A lifting arm's travel ends where a block on the link runs against rubber-like buffers on a threaded rod. You are designing that block. Quantity: 80 a year.

The datum is the axis of a 29.7 mm cross pin, which turns in two lugs whose inner faces are 54 mm apart. The block sits on this pin between the lugs, and must stay put on it. The M16 rod passes through the pin's middle, at right angles to it, and slides freely as the arm moves. On each side of the block a polyurethane buffer waits on the rod, 50 mm across with a 17 mm hole. It should meet a flat face that covers it.

With the full load lying on the stop, a buffer pushes with about 20 kN. The link tilts, but pin and block stay square to the rod.

A round pin can't meet a flat buffer squarely, so the block gives it two flat ends. I saw it from bright flat bar of C45, which brings good faces with it. It then needs only three holes, drilled in a jig, and zinc plating.

It is 53 mm wide, which leaves 0.5 mm to each lug, and 50 mm high, so the end covers the whole buffer. Spread over the buffer's ring, 20 kN is 11.5 MPa. The length is 40 mm. That leaves 5 mm of steel between the 30 mm cross bore and each end, and this wall is backed by the pin when the buffer pushes.

The rod's hole is 17.5 mm, so the thread runs through without rubbing. An M8 thread from the top down to the cross bore takes a set screw that holds the block on its pin.

CAD program (CadQuery, mm):

```python
"""Stop slider. Sits on the swivel, and meets the buffers with its flat ends; the rod runs along x."""

import cadquery as cq

CLEAR = {4: 4.5, 5: 5.5, 6: 6.6, 8: 9, 10: 11, 12: 13.5, 16: 17.5, 20: 22}
LUG_IN = 27
SWIVEL_D = 30
SLIDER_L, SLIDER_W, SLIDER_H = 40, 2 * LUG_IN - 1, 50  # between the lugs
CENTRE = (0, 0, 0)

slider = (
    cq.Workplane("XY")
    .box(SLIDER_L, SLIDER_W, SLIDER_H)
    .faces("<Y")
    .workplane(origin=CENTRE)
    .hole(SWIVEL_D)
    .faces(">X")
    .workplane(origin=CENTRE)
    .hole(CLEAR[16])
    .faces(">Z")
    .workplane(origin=CENTRE)
    .hole(8, SLIDER_H / 2)
)

result = slider
```
